- Main cross member of a tracked underwater vehicle; ten a year, in sea water.
- Datum: x from the centre line, z from the floor, mm.
- Pod: 180 tube passes through at z 195; four M5 on a 200 circle at 45°.
- Lengthwise plates: 20 thick, x ±118, z 170 to 346, slotted from below up to z 296 where they cross this one; an M6 comes down through each. Each pulls up with 1,000 N in a lift.
- Tracks: faces at x ±413, M6 at z 74 and 106.
- Vertical thrusters' brackets: M6 at x ±275, z 207 and 287.
- Main thrusters' brackets, on the front face: M6 at x ±354 and ±378, z 204 and 296. Feet start at x ±341.5; webs pass at x ±398.5. Each pulls forward with 265 N at x ±447.
- Float rails: underside z 338, M6 at x ±340; screw ends at x ±368.
- A 25 tether crosses the middle under z 346 and is tied there. Cable bundles of 17 pass at x ±388, z 158, and are tied there too.

Everything meets in one plane, so the part is a flat plate, routed from 20 mm polypropylene. It doesn't corrode and weighs nothing in water.

Upward slots, 20.3 wide from z 296, let the lengthwise plates cross it. Extruded sheet sold as 20 mm can be 0.6 over, which is 0.3 too thick to enter. So this plate is routed from 25 mm sheet that is first planed on both faces to 20, 0.2 over at most. The same is asked of the lengthwise plates' designer, as it is their thickness that enters these slots; at the tightest, 0.1 of play is left. Round reliefs clear the corners the cutter can't reach.

M6 screws entering an edge need more than a plastic thread, so they pull on steel barrel nuts, 10 x 20. Under 1,000 N a nut presses the plastic with 1,000 / (10 x 13.4) = 7.5 MPa.

The main thruster pries about its foot's inner edge: 265 x 105.5 mm puts about 343 N on each outer bolt. Four bolts a side share this.

The middle is cut down to z 308. That leaves 38 mm for the tether and the mount it is tied to. Side notches at x ±370 take the cable bundles. Round windows lighten the plate between the joints.

CAD program (build123d, mm):

```python
"""Rear cross plate, drawn lying down: y is the height above the floor, and z runs forward from the aft face."""

from collections import namedtuple
from functools import cache
from math import cos, radians, sin
from build123d import *

SIDES = (-1, 1)
CLEAR = {3: 3.4, 4: 4.5, 5: 5.5, 6: 6.6, 8: 9.0}  # ISO 273, medium
Drilled = namedtuple("Drilled", "at along d depth tap tap_depth sink ream", defaults=(0, 0, 0, False))


def polar(r, angle, z=0):
    return (r * cos(radians(angle)), r * sin(radians(angle)), z)


CORNERS = (45, 135, 225, 315)
FLOAT_Z = 346
FLOAT_SCREW_X = 368
RAIL_T = 8
RAIL_SCREW_X = 340
PLATE_T, SLOT_PLAY, RELIEF_R, INSIDE_R = 20, 0.3, 5, 6  # the sheet is planed to 20, 0.2 over at most, so that crossing plates enter their slots
LONG_X = 118
LAP_Z = 296
FRAME_X = 413
FRAME_Z = 40
BARREL_HOLE = 9.9
BARREL_EDGE = 20
NOTCH_X = 370
NOTCH_Z = 158
TETHER_WAY_Z, TETHER_WAY_W = 308, 100  # the tether's way across the plate; it is tied down here
AXLE_Z = 74
SIDE_H = 94
FRAME_BOLT_ZS = (0, 32)  # heights from the track's axle line, clear of its rollers, so that a key reaches the screws
PAD_X = 43.5
PAD_ZS = (53, 159)
LIFT_Z = 141
PUSH_X = 447
PUSH_Z = 250
BRACKET_T = 5
BRACKET_BOLT_X = 275
BRACKET_BOLT_Z = 40
PUSH_BOLT_XS = (354, 378)
PUSH_BOLT_Z = 46
PAD_MID = sum(PAD_ZS) / 2
PUSH_EDGE = PUSH_X - PAD_X - BRACKET_T
POD_Z = 195
POD_D = 180
POD_MOUNT_PCD = 200


def edge_hole(x, y, way, depth=BARREL_EDGE + 14, d=CLEAR[6], t=PLATE_T):
    """A bolt's way into the edge of a plate."""
    return Drilled((x, y, t / 2), (*way, 0), d, depth)


REAR_TIES = [edge_hole(s * NOTCH_X, NOTCH_Z, (-s, 0), 16, 2.7) for s in SIDES]
TETHER_TIE = [edge_hole(0, TETHER_WAY_Z, (0, -1), 16, 2.7)]
RAIL_Z = FLOAT_Z - RAIL_T
TRACK_BOLTS = [edge_hole(s * FRAME_X, AXLE_Z + z, (-s, 0)) for s in SIDES for z in FRAME_BOLT_ZS]
MAIN_PLATE_BOLTS = TRACK_BOLTS + [edge_hole(s * x, z, (0, -1)) for s in SIDES for x, z in ((LONG_X, LAP_Z), (RAIL_SCREW_X, RAIL_Z))]
PUSH_BOLTS = [(x, e * PUSH_BOLT_Z) for x in PUSH_BOLT_XS for e in SIDES]
RAIL_RELIEFS = [edge_hole(s * FLOAT_SCREW_X, RAIL_Z, (0, -1), 6, 10) for s in SIDES]


def outline(corners):
    """A sketch through corners (x, y, chamfer, radius)."""
    with BuildSketch() as sketch:
        with BuildLine():
            Polyline([c[:2] for c in corners], close=True)
        make_face()
        for x, y, *ease in corners:
            if ease:
                corner = sketch.vertices().sort_by_distance((x, y, 0))[0]
                chamfer(corner, ease[0]) if ease[0] else fillet(corner, ease[1])
    return sketch.sketch


def both_halves(corners):
    """The corners of a right half, followed by their mirror images."""
    return [*corners, *[(-x, *rest) for x, *rest in corners[::-1]]]


def drill(holes):
    """Cuts holes with their drill points, threads and countersinks."""
    tools = []
    for hole in holes:
        r, mouth = hole.d / 2, max(hole.d, hole.tap, hole.sink) / 2
        steps = [(mouth, hole.tap_depth), (r, hole.tap_depth)] if hole.tap else [(mouth, 0), (r, mouth - r)] if hole.sink else []
        shape = outline([(0, 0), *([] if hole.sink else [(mouth, 0)]), *steps, (r, hole.depth), (0, hole.depth + 0.6 * r)])
        tools.append(Plane(hole.at, z_dir=hole.along) * Solid.revolve((Plane.XZ * shape).face(), 360, Axis.Z))
    add(tools, mode=Mode.SUBTRACT)


def lap_slot(x, floor, way):
    """A slot for a crossing plate, open toward way."""
    with BuildSketch() as sketch:
        with Locations((x, floor + way * 100)):
            Rectangle(PLATE_T + SLOT_PLAY, 200)
        with Locations([(x + s * (PLATE_T / 2 - 1.5), floor + way * 4) for s in SIDES]):
            Circle(RELIEF_R)
    return sketch.sketch


def barrel_seats(bolts):
    return [Vector(b.at) + Vector(b.along) * BARREL_EDGE for b in bolts]


def round_holes(d, centres, mirrored=False):
    """Cuts circles out of the sketch in hand, on both sides of x = 0 if mirrored."""
    with Locations([(s * tuple(c)[0], tuple(c)[1]) for c in centres for s in (SIDES if mirrored else (1,))]):
        Circle(d / 2, mode=Mode.SUBTRACT)


def main_plate(flank, ties, windows=(), notch=()):
    """A cross plate that is a saddle of the pod and carries two vertical thrusters."""
    foot = [(150, 75, 0, 60), (330, FRAME_Z, 0, 60), (FRAME_X, FRAME_Z), (FRAME_X, AXLE_Z + SIDE_H / 2)]
    rail_seat = [(RAIL_SCREW_X - 21, RAIL_Z, 0, INSIDE_R), (RAIL_SCREW_X - 21, FLOAT_Z)]
    with BuildPart() as part:
        with BuildSketch():
            add(outline(both_halves([*foot, *flank, *rail_seat, *notch])))
            for s in SIDES:
                add(lap_slot(s * LONG_X, LAP_Z, 1), mode=Mode.SUBTRACT)
            round_holes(POD_D + 0.6, [(0, POD_Z)])
            round_holes(CLEAR[5], [Vector(polar(POD_MOUNT_PCD / 2, a)) + (0, POD_Z) for a in CORNERS])
            round_holes(CLEAR[6], [(BRACKET_BOLT_X, LIFT_Z + PAD_MID + e * BRACKET_BOLT_Z) for e in SIDES], mirrored=True)
            round_holes(BARREL_HOLE, barrel_seats(MAIN_PLATE_BOLTS))
            for x, z, d in [(205, 250, 80), (205, 130, 70), (320, 105, 70), *windows]:
                round_holes(d, [(x, z)], mirrored=True)
        extrude(amount=PLATE_T)
        drill(MAIN_PLATE_BOLTS + RAIL_RELIEFS + ties)
    return part.part


@cache
def make_rear_cross_plate():
    cable_notch = [(NOTCH_X, 135, 0, 12), (NOTCH_X, 180, 0, 12), (PUSH_EDGE, 180, 0, 4)]
    tether_way = [(TETHER_WAY_W / 2, FLOAT_Z, 0, INSIDE_R), (TETHER_WAY_W / 2, TETHER_WAY_Z, 0, 15)]
    windows = [(345, 245, 56), *[(x, PUSH_Z + z, CLEAR[6]) for x, z in PUSH_BOLTS]]
    return main_plate([*cable_notch, (PUSH_EDGE, RAIL_Z)], REAR_TIES + TETHER_TIE, windows, tether_way)


result = make_rear_cross_plate()
```
